This gear passes the drive of a toy car down to its rear axle, in the open, where a child lowers it into mesh on its shaft, may slide it sideways to line it up, and watches it turn at about 100 rpm without grease. Its shaft is a cross, 4.7 mm across with 1.8 mm arms; the gear that it drives has 12 teeth of module 1 (20 degrees, shifted out by 0.3), is 7.8 mm wide, lies 16 mm below on a parallel axle and must turn 5/3 times as fast. From the middle plane of the mesh, a lever stands 6.1 mm away on one side; the stalled motor puts 131 N mm on this gear, and 100,000 are made a year.

The ratio and the 16 mm between axles give 20 teeth of module 1. They are shifted in by 0.3 to match the mate, so the gear is 21.4 mm across.

Dry running asks for acetal, injection moulded in one piece. The force at the teeth is 131 / 10 = 13.1 N. The gear is 7.8 mm wide, and the teeth are bevelled at both ends, to 5.2 mm at the pitch circle. Shifted in, they are only 1.4 mm thick at the root, which brings their form factor down to 0.17 with the load at the tip. That gives 13.1 / (5.2 x 1 x 0.17) = 15 MPa, still far below what acetal stands, so the bevels cost nothing. They lead the teeth in if a child has to slide the gear sideways into its mate.

The side face stays 2.2 mm clear of the lever. Ring pockets 2.4 mm deep on both sides leave a 3 mm web, a 7.4 mm hub and 1.7 mm of rim under the teeth. Thinner sections shrink more evenly, which helps to keep the teeth round. The cross bore is 0.06 mm tight on the shaft, so the gear stays where it is pushed.

CAD program (build123d, mm):

```python
"""Large gear."""

from math import acos, cos, pi, radians, sin, tan
from build123d import *

PITCH = 8
GAP = 0.2  # between neighbours
THICK = PITCH - GAP
GRIP = 0.06
BEAM_W = 7.4
POCKET_H = 2.4
AXLE, ARM = 4.7, 1.8
PRESSURE, SHIFT, BACKLASH = radians(20), 0.3, 0.2  # shift and backlash in modules
MODULE = 1
LARGE = 20


def cross(less=0.0):
    """Section of a cross axle; with less = GRIP, of the bore that grips it."""
    with BuildSketch() as section:
        Rectangle(PITCH, ARM - less)
        Rectangle(ARM - less, PITCH)
        Circle((AXLE - less) / 2, mode=Mode.INTERSECT)
    return section.sketch


def turned(points):
    """A solid of revolution about z from its (radius, z) corners."""
    with BuildPart() as solid:
        with BuildSketch(Plane.XZ):
            Polygon(*points, align=None)
        revolve(axis=Axis.Z)
    return solid.part


def both_ways(half):
    """A (radius, z) outline and its mirror image below z = 0."""
    return half + [(r, -z) for r, z in reversed(half) if z]


def polar(r, angle):
    return (r * cos(angle), r * sin(angle))


def flank(module, teeth, shift):
    """(radius, half the tooth's angle) at the root, at the involute's start and middle, and at the tip."""
    pitch_r = module * teeth / 2
    base, root, tip = pitch_r * cos(PRESSURE), pitch_r - module * (1.25 - shift), pitch_r + module * (1 + shift)
    half = (pi / 2 + 2 * shift * tan(PRESSURE) - BACKLASH / 2) / teeth + tan(PRESSURE) - PRESSURE
    start = max(base, root + 0.2 * module)
    lean = [acos(base / r) for r in (start, (start + tip) / 2, tip)]
    curve = [(base / cos(a), half - tan(a) + a) for a in lean]
    return [(root, curve[0][1] + 0.05 * module / root)] + curve


def spur(module, teeth, shift):
    """A spur gear's outline, with a tooth on +x."""
    side, step = flank(module, teeth, shift), 2 * pi / teeth
    with BuildSketch() as outline:
        with BuildLine():
            for k in range(teeth):
                rise = [polar(r, k * step - a) for r, a in side]
                fall = [polar(r, k * step + a) for r, a in side]
                ThreePointArc(*rise[1:])
                Line(rise[3], fall[3])
                ThreePointArc(*fall[:0:-1])
                Polyline(fall[1], fall[0], *[polar(r, (k + 1) * step - a) for r, a in side[:2]])
        make_face()
    return outline.sketch


teeth = LARGE
shift = -SHIFT

root, tip = (flank(MODULE, teeth, shift)[k][0] for k in (0, 3))
with BuildPart() as part:
    extrude(spur(MODULE, teeth, shift), THICK / 2, both=True)
    add(turned(both_ways([(0, THICK / 2), (root - 0.3, THICK / 2), (tip + 0.2, 2)])), mode=Mode.INTERSECT)
    if root > BEAM_W:
        for side in (-1, 1):
            with BuildSketch(Plane.XY.offset(side * THICK / 2)):
                Circle(root - 1.7)
                Circle(BEAM_W / 2, mode=Mode.SUBTRACT)
            extrude(amount=-side * POCKET_H, mode=Mode.SUBTRACT)
    extrude(cross(GRIP), THICK / 2, both=True, mode=Mode.SUBTRACT)

result = part.part
```
